Two decks of a quadcopter are held 35 mm apart, with circuit boards between them. Eight identical posts do this in each craft, 24,000 a year.

- An M3 screw enters each end along the post's axis, by 5 to 6.5 mm.
- The hardest-worked screws are tightened to 1.2 N m and pull 2,000 N. The post's end bears on a laminated plate with a 3.2 mm hole.
- At some posts a neighbouring part's face passes 3.5 mm from the axis.
- All posts in a craft must match in length, or the upper deck is bent when it is screwed down.
- Low mass; wet and dusty surroundings.

The neighbour at 3.5 mm limits the post to less than 7 mm across. I take 5 mm round bar, which leaves 1 mm and needs no cut on its outside.

Round an M3 thread the wall area is π/4 × (5² − 3²) = 12.6 mm², so 2,000 N gives 159 MPa. Aluminium 7075-T6 carries that easily and is light. Black anodising protects it from the wet.

The end face matters more, because it presses on laminate. I keep the outer edge break to 0.1 mm and the thread mouth to 3.1 mm, which leaves about 10 mm² of bearing and 200 MPa.

Each end is faced, drilled 12 mm deep and tapped for 10 mm, so the longest screw can't bottom. Facing in a collet holds the 35 mm length alike from post to post. The two ends are the same, so it fits either way up.

The model, in CadQuery:

```python
"""Standoff."""

import math
import cadquery as cq

BAY_H = 35  # clear height for the boards
M3 = 3
MOUTH_D, EDGE_BREAK = 3.1, 0.1  # the standoff's thread lead-in and edge, small so that its end bears widely
STANDOFF_D = 5
TAP_DRILL, THREAD_DEPTH, DRILL_DEPTH, DRILL_POINT = 2.5, 10, 12, 118

point = TAP_DRILL / 2 / math.tan(math.radians(DRILL_POINT / 2))
bore = [(0, 0), (MOUTH_D / 2, 0), (M3 / 2, (MOUTH_D - M3) / 2), (M3 / 2, THREAD_DEPTH), (TAP_DRILL / 2, THREAD_DEPTH),
        (TAP_DRILL / 2, DRILL_DEPTH), (0, DRILL_DEPTH + point)]
tapped_hole = cq.Workplane("XZ").polyline(bore).close().revolve(360, (0, 0, 0), (0, 1, 0))

standoff = (
    cq.Workplane("XY")
    .circle(STANDOFF_D / 2)
    .extrude(BAY_H)
    .edges("%CIRCLE")
    .chamfer(EDGE_BREAK)
    .cut(tapped_hole)
    .cut(tapped_hole.mirror("XY").translate((0, 0, BAY_H)))
)

result = standoff
```
